- Connector panel at the back of a robot base; it also closes the lower part of a sloping vent.
- Datum: foot level and middle plane, y across, z up, mm. The base is 104 wide.
- Cast pedestal: flat rim around an opening y ±40, z 14 to 230; M4 threads at y ±46, z 20, 73 and 228.
- Side covers above: M4 nuts at y ±43, z 268 and 326.
- At z 336 the back turns forward by 45°. A vent panel lies on the slope, with M3 screws at y ±39, 14 and 74 up from the turn. Air must pass between them.
- To carry: C14 inlet (cut-out 27.5 x 20, screws 40 apart) with a guard on two M3 screws 72 apart; three D-subs, shell size A; one M20 and two M16 sockets; three M12 air fittings; an M4 earth terminal.
- The mains filter stands on the pedestal's floor.
- Plugs push with 50 N. 1,000 a year.

All connectors sit on one sheet, so they can be wired on the table and the panel plugged in last. It is 2 mm DC01, laser-cut and painted, with a single 45° bend that carries it on up the slope.

Ten M4 screws hold it: six into the casting, four into the covers. The slope is 5 mm narrower on each side and has a 44 × 76 mm opening for the air. Four clinch nuts above and below it take the vent panel's screws.

The inlet is lowest, at z 46, close to the filter, which keeps unfiltered mains short. The three D-subs stand upright side by side, 24 mm apart; lying flat, they would not fit in one row within the 80 mm opening. The M20 socket is at the top. There 50 N across 86 mm between screws, on a 40 mm strip less its 20.4 mm hole, gives 1,075 / 13.1 = 82 MPa, below the sheet's yield.

The part in FreeCAD (millimetres):

```python
"""Rear panel."""

import math

import FreeCAD as App
import Part
from FreeCAD import Vector

UP = Vector(0, 0, 1)
FORE = Vector(1, 0, 0)
AFT = Vector(-1, 0, 0)
LEFT = Vector(0, 1, 0)
CLEARANCE = {3: 3.4, 4: 4.5, 5: 5.5, 6: 6.6, 8: 9.0}
CLINCH_HOLE = {3: 4.2, 4: 5.4}
SHEET, BEND_R = 2, 2


def grid(xs, ys):
    return [(x, y) for x in xs for y in ys]


def both(size, middle=0.0):
    return middle - size, middle + size


def at_x(x, places):
    return [Vector(x, y, z) for y, z in places]


REAR = -146
HALF_WIDTH = 52
HOUSING_TOP = 410.2
SLOPE_TOP = -74
SLOPE = 45
SLOPE_LENGTH = (SLOPE_TOP - REAR + SHEET) / math.cos(math.radians(SLOPE))
SLOPE_PLANE = App.Placement(
    Vector(SLOPE_TOP, 0, HOUSING_TOP),
    App.Rotation(Vector(-1, 0, -1), Vector(0, -1, 0), Vector(-1, 0, 1), "ZXY"),
)
VENT_ROWS, VENT_SCREW_HALF = (11, 31, 91), 39
VENT_SCREWS = grid(VENT_ROWS, both(VENT_SCREW_HALF))
PANEL_SCREWS_LOW, PANEL_SCREWS_HIGH = grid(both(46), (20, 73, 228)), grid(both(43), (268, 326))
PENDANT_AT, PENDANT_THREAD = (0, 312), 20
SUB_D_REAR = [(-24, 166), (0, 166), (24, 166)]
SUB_D_CUTOUT = (28.8, 11.4)
SUB_D_SCREWS = both(16.65)
AIR_REAR, AIR_THREAD = [(20, 136), (20, 114), (20, 91)], 12
LAN_REAR, LAN_THREAD = [(-10, 126), (-10, 100)], 16
INLET_AT = (0, 46)
INLET_CUTOUT = (27.5, 20)
INLET_SCREWS = grid(both(20), (0,))
EARTH_AT = (-18, 76)
EARTH_POST_D = 7.1
HOOD_SCREWS = grid(both(36), (44,))

SLOPE_OUT = SLOPE_PLANE.Rotation.multVec(UP)
PANEL_FACE = REAR - SHEET
PANEL_PLANE = App.Placement(Vector(PANEL_FACE, 0, 0), App.Rotation(LEFT, UP, FORE, "ZXY"))


def block(xs, ys, zs, radius=0.0):
    """A box between the given limits, its upright edges rounded."""
    (x0, x1), (y0, y1), (z0, z1) = sorted(xs), sorted(ys), sorted(zs)
    box = Part.makeBox(x1 - x0, y1 - y0, z1 - z0, Vector(x0, y0, z0))
    if radius:
        box = box.makeFillet(radius, [e for e in box.Edges if e.BoundBox.ZLength > (z1 - z0) / 2])
    return box


def drilled(points, out, d, depth):
    """Holes whose mouths look the way `out`."""
    return [Part.makeCylinder(d / 2, depth, p, out * -1) for p in points]


def placed(places, x=0.0, y=0.0):
    """A hole pattern moved."""
    return [(x + u, y + v) for u, v in places]


def sub_d_opening(y, z):
    """The cut-out of a D-sub socket, with open notches for its screws."""
    height, width = SUB_D_CUTOUT
    socket = block(both(width / 2, y), both(height / 2, z), (0, SHEET), 1)
    r = 3.2 / 2
    low, high = z + SUB_D_SCREWS[0], z + SUB_D_SCREWS[1]
    a, b, c, d = Vector(y - r, low, 0), Vector(y + r, low, 0), Vector(y + r, high, 0), Vector(y - r, high, 0)
    slot = Part.Wire([
        Part.Arc(a, Vector(y, low - r, 0), b).toShape(),
        Part.LineSegment(b, c).toShape(),
        Part.Arc(c, Vector(y, high + r, 0), d).toShape(),
        Part.LineSegment(d, a).toShape(),
    ])
    notches = Part.Face(slot).extrude(Vector(0, 0, SHEET))
    return socket.fuse(notches).removeSplitter().transformed(PANEL_PLANE.toMatrix())


def on_slope(along, across=0.0, over=0.0):
    return SLOPE_PLANE.multVec(Vector(along, across, over))


def bent(tab, knee, foot):
    """The section of the bent strip: the points are on its outer face."""
    y = Vector(0, -HALF_WIDTH, 0)
    setback = (BEND_R + SHEET) * math.tan(math.radians(SLOPE / 2))
    centre = Vector(knee.x + SHEET + BEND_R, 0, knee.z - setback) + y

    def on_bend(radius, angle):
        a = math.radians(angle)
        return centre + Vector(-radius * math.cos(a), 0, radius * math.sin(a))

    outside = [on_bend(BEND_R + SHEET, a) for a in (0, SLOPE / 2, SLOPE)]
    inside = [on_bend(BEND_R, a) for a in (SLOPE, SLOPE / 2, 0)]
    tab_out, tab_in = tab + y, tab + y - SLOPE_OUT * SHEET
    foot_out, foot_in = foot + y, foot + y + FORE * SHEET
    return Part.Face(Part.Wire([
        Part.LineSegment(foot_out, outside[0]).toShape(),
        Part.Arc(*outside).toShape(),
        Part.LineSegment(outside[2], tab_out).toShape(),
        Part.LineSegment(tab_out, tab_in).toShape(),
        Part.LineSegment(tab_in, inside[0]).toShape(),
        Part.Arc(*inside).toShape(),
        Part.LineSegment(inside[2], foot_in).toShape(),
        Part.LineSegment(foot_in, foot_out).toShape(),
    ]))


knee, tab = on_slope(SLOPE_LENGTH), on_slope(VENT_ROWS[1] - 7)
part = bent(tab, knee, Vector(PANEL_FACE, 0, 2)).extrude(LEFT * (2 * HALF_WIDTH))
for way in (-1, 1):
    part = part.cut(block((PANEL_FACE, 0), (way * (HALF_WIDTH - 5), way * HALF_WIDTH), (knee.z - 4, HOUSING_TOP)))

holes = drilled(at_x(PANEL_FACE, PANEL_SCREWS_LOW + PANEL_SCREWS_HIGH), AFT, CLEARANCE[4], SHEET)
for places, thread in (([PENDANT_AT], PENDANT_THREAD), (AIR_REAR, AIR_THREAD), (LAN_REAR, LAN_THREAD)):
    holes += drilled(at_x(PANEL_FACE, places), AFT, thread + 0.4, SHEET)
for at in SUB_D_REAR:
    holes.append(sub_d_opening(*at))
inlet = block(*[both(size / 2, at) for size, at in zip(INLET_CUTOUT, INLET_AT)], (0, SHEET), 1)
holes.append(inlet.transformed(PANEL_PLANE.toMatrix()))
holes += drilled(at_x(PANEL_FACE, placed(INLET_SCREWS, *INLET_AT)), AFT, CLEARANCE[3], SHEET)
holes += drilled(at_x(PANEL_FACE, HOOD_SCREWS), AFT, CLINCH_HOLE[3], SHEET)
holes += drilled(at_x(PANEL_FACE, [EARTH_AT]), AFT, EARTH_POST_D, SHEET)
holes += drilled([on_slope(*p) for p in VENT_SCREWS[2:]], SLOPE_OUT, CLINCH_HOLE[3], SHEET)
part = part.cut(holes)

vent = block((VENT_ROWS[1] + 8 - 20, VENT_ROWS[2] - 8), both(VENT_SCREW_HALF - 1), (-SHEET, 0), 3) if False else block(
    (VENT_ROWS[1] + 8, VENT_ROWS[2] - 8), both(VENT_SCREW_HALF - 1), (-SHEET, 0), 3
)
part = part.cut(vent.transformed(SLOPE_PLANE.toMatrix()))

result = part.removeSplitter()
Part.show(result)
```
